This plate carries the drive of a robot track on the carriage and lets us set the play between pinion and rack. The datum is the pinion's upright axis. The carriage's top face has a 112 mm opening on that axis and four M12 threads, 150 mm apart across the track and 194 mm along it. A bearing tube, 95 mm outside, hangs through the plate and is held by six M8 screws on a 112 mm circle. A 160 mm square riser with the reducer stands on top, held by M10 screws on a 136 mm square that reach 15 mm below the riser. Two push screws bear on the edge away from the rack, 50 mm either side of the axis and 10 mm above the carriage. We want 4 mm of adjustment either way. A bracket stands 118 mm ahead of the axis. The pinion, about 170 mm below the carriage's face, pushes with 7.5 kN. The tube's length will follow your thickness. 60 a year.

The plate has to slide, then hold like a solid joint. Four slots, 13.5 mm wide and 8 mm between end centres, run across the track and give 4 mm either way. The 95 mm tube then still clears the carriage's opening by 4.5 mm. Four M12 screws at about 40 kN each grip with 24 kN at a friction of 0.15, against the pinion's 7.5 kN.

Thickness follows from the threads. At 18 mm the reducer's M10 screws get their 15 mm, the M8 holes have two diameters of thread, and the push screws meet the edge near its middle.

The blank is laser-cut from 19.05 mm S235 and milled on both faces, because the pinion's axis stands on them. The centre bore is machined to 95 mm with a small lead-in and locates the tube.

At 210 x 230 mm the plate leaves room for the slots outside the riser, so the clamping screws can be reached with the drive in place. It ends 3 mm short of the bracket.

The model, in build123d:

```python
"""Drive plate."""

import math
from build123d import *

CLEAR = {5: 5.5, 6: 6.6, 8: 9, 10: 11, 12: 13.5, 16: 17.5}
LEAD_IN = 0.5
DRIVE_W, DRIVE_L, DRIVE_T, DRIVE_R = 210, 230, 18, 10
DRIVE_SLOTS, DRIVE_SLIDE = (150, 194), 8
RISER_SCREWS = 136
QUILL_D = 95
QUILL_CIRCLE = 112
QUILL_SCREWS = 6


def grid(across, along):
    return [(i * across / 2, j * along / 2) for i in (-1, 1) for j in (-1, 1)]


def circle_of(diameter, count, start=0):
    angles = [math.radians(start + k * 360 / count) for k in range(count)]
    return [(diameter / 2 * math.cos(a), diameter / 2 * math.sin(a)) for a in angles]


def drive_outline():
    with BuildSketch() as outline:
        RectangleRounded(DRIVE_W, DRIVE_L, DRIVE_R)
    return outline.sketch


with BuildPart() as plate:
    with BuildSketch():
        add(drive_outline())
        with Locations(*grid(*DRIVE_SLOTS)):
            SlotCenterToCenter(DRIVE_SLIDE, CLEAR[12], mode=Mode.SUBTRACT)
    extrude(amount=-DRIVE_T)
    CounterSinkHole(QUILL_D / 2, QUILL_D / 2 + LEAD_IN, counter_sink_angle=90)
    with Locations(*circle_of(QUILL_CIRCLE, QUILL_SCREWS)):
        Hole(4)
    with Locations(*grid(RISER_SCREWS, RISER_SCREWS)):
        Hole(5)

result = plate.part
```
